- Closes the rear of a 1:18 toy sports car below its tail lamps, and should look like grille, exhaust and diffuser.
- Datum: middle plane x = 0, rear axle y = 0 (y rearward), floor z = 0.
- Stands on two chassis tabs with their tops at z = 13.5, x 16.2 to 21.8 on each side, y 38.2 to 43.6. Each has a 2.4 mm screw hole at x = ±19, y = 40.9. The tabs are 1.3 mm thick; the screws are 2.2 × 6.5 tapping screws from below.
- The rear body's opening is 58 mm wide at its top edge, z = 41.6, and 68 mm at z = 33. Below that the sides are open.
- The motors' gear case ends at y = 36.
- Keep 9 mm off the floor.
- Worst load: reversing into a low ledge, 365 g at 0.75 m/s.
- Black, with no paint. 200,000 a year.

The bump is 0.5 × 0.365 × 0.75² = 0.1 J, which a ribbed ABS plate should take; a drop test has to confirm it. Black ABS is injection moulded and drawn backward, so grille, exhaust and fins all open in one direction.

The plate is 1.4 mm thick, from y = 40.2 to 41.6. Its top edge at z = 41.2 leaves 0.4 mm to the body's opening. Returns at the sides run forward to y = 36.4, just clear of the gear case, and hide the gap beside it.

The screw blocks are 4.4 mm wide and 6.8 mm high and straddle the plate, because the screws stand in its plane. Their 1.8 mm pilots are 5.8 mm deep and take the 5.2 mm of screw that passes the tab. These two holes point down, across the draw, so one slide forms both.

The grille's frame, the exhaust and four diffuser fins stand 3 to 4 mm proud and stiffen the plate. The fins end 10.4 mm above the floor.

The part in FreeCAD (millimetres):

```python
"""Tail panel."""

import FreeCAD as App
import Part
from FreeCAD import Vector
from math import radians, tan

THIN_WALL = 1.2
DRAFT = 0.8
GAP = 0.1
PILOT = 1.8
TAIL_SCREW = (19, 40.9)
TAIL_Y, TAIL_Z = 40.2, 13.5


def whole(half):
    """A symmetric outline from its right half."""
    return [*half, *((-p[0], *p[1:]) for p in half[::-1] if p[0])]


def inset(outline, by):
    corners = [complex(*p) for p in outline]
    hand = 1j if sum((a.conjugate() * b).imag for a, b in zip(corners, corners[1:] + corners[:1])) > 0 else -1j
    moved = []
    for a, b, c in zip(corners[-1:] + corners, corners, corners[1:] + corners[:1]):
        m, n = hand * (b - a) / abs(b - a), hand * (c - b) / abs(c - b)
        moved.append(b + by * (m + n) / (1 + (m * n.conjugate()).real))
    return [(p.real, p.imag) for p in moved]


def polyhedron(rings):
    """A solid from the corner rings of its flat faces."""
    faces = [Part.Face(Part.makePolygon(ring + ring[:1])) for ring in rings]
    return Part.Solid(Part.Shell(faces))


def prism(outline, root, tip, draft=DRAFT):
    """An (x, z) outline at y = root, extruded to y = tip with draft."""
    foot = [Vector(x, root, z) for x, z in outline]
    top = [Vector(x, tip, z) for x, z in inset(outline, abs(tip - root) * tan(radians(draft)))]
    sides = [[foot[k - 1], foot[k], top[k], top[k - 1]] for k in range(len(foot))]
    return polyhedron([foot[::-1], top, *sides])


def rectangle(u0, u1, v0, v1):
    return [(u0, v0), (u1, v0), (u1, v1), (u0, v1)]


def fin(x, high):
    """A diffuser fin; its flanks fan out from the upper rear corner."""
    ring = [(0.65, 44.6, high), (0.8, TAIL_Y, high + 0.4), (0.8, TAIL_Y, 10.4), (0.55, 45.8, 12), (0.55, 45.8, 17)]
    right = [Vector(x + half, y, z) for half, y, z in ring]
    left = [Vector(x - half, y, z) for half, y, z in ring]
    rings = [[right[k], right[k - 1], left[k - 1], left[k]] for k in range(5)]
    for k in (1, 2, 3):
        rings.append([right[0], right[k], right[k + 1]])
        rings.append([left[0], left[k + 1], left[k]])
    return polyhedron(rings)


def both(solid):
    """A feature and its mirror image on the other side."""
    return [solid, solid.mirror(Vector(0, 0, 0), Vector(1, 0, 0))]


EXHAUST = whole([(5.6, 22), (8, 17), (6, 11)])


def make_tail_panel():
    face, back = TAIL_Y + 1.4, TAIL_Y
    plate = whole([(28.4, 41.2), (38.6, 22), (36.2, 15.4), (27, TAIL_Z)])
    tail = prism(plate, back, face)
    tail = tail.fuse(both(prism([(36.4, 15.6), (38.4, 22), (32.6, 33), (31.4, 32.4), (37, 22), (35.2, 16.4)], back + GAP, 36.4)))  # side returns
    tail = tail.fuse(prism(whole([(28.2, 41), (37.4, 23.6), (30, 20), (21, 23.6)]), face, 44.8, draft=2)).removeSplitter()  # frame of the grille
    tail = tail.cut(prism(whole([(26.6, 39.6), (34, 24.2), (30, 22.2), (21, 25.4)]), 45, face, draft=2)).removeSplitter()
    for x, high in ((14.6, 23.8), (24, 22.8)):  # diffuser
        tail = tail.fuse(both(fin(x, high))).removeSplitter()
    tail = tail.fuse(prism(EXHAUST, back, 45.6)).removeSplitter()
    tail = tail.cut(prism(inset(EXHAUST, THIN_WALL), 45.7, face)).removeSplitter()
    tail = tail.fuse(prism(rectangle(-0.6, 0.6, 11.6, 21.6), face, 45)).removeSplitter()

    x, y = TAIL_SCREW
    tail = tail.fuse(both(Part.makeBox(4.4, 4.6, 6.8, Vector(x - 2.2, y - 2.3, TAIL_Z)))).removeSplitter()
    # cored holes for the tapping screws
    pilot = Part.makeCone(PILOT / 2, PILOT / 2 - 5.8 * tan(radians(0.6)), 5.8, Vector(x, y, TAIL_Z))
    return tail.cut(both(pilot)).removeSplitter()


result = make_tail_panel()
Part.show(result)
```
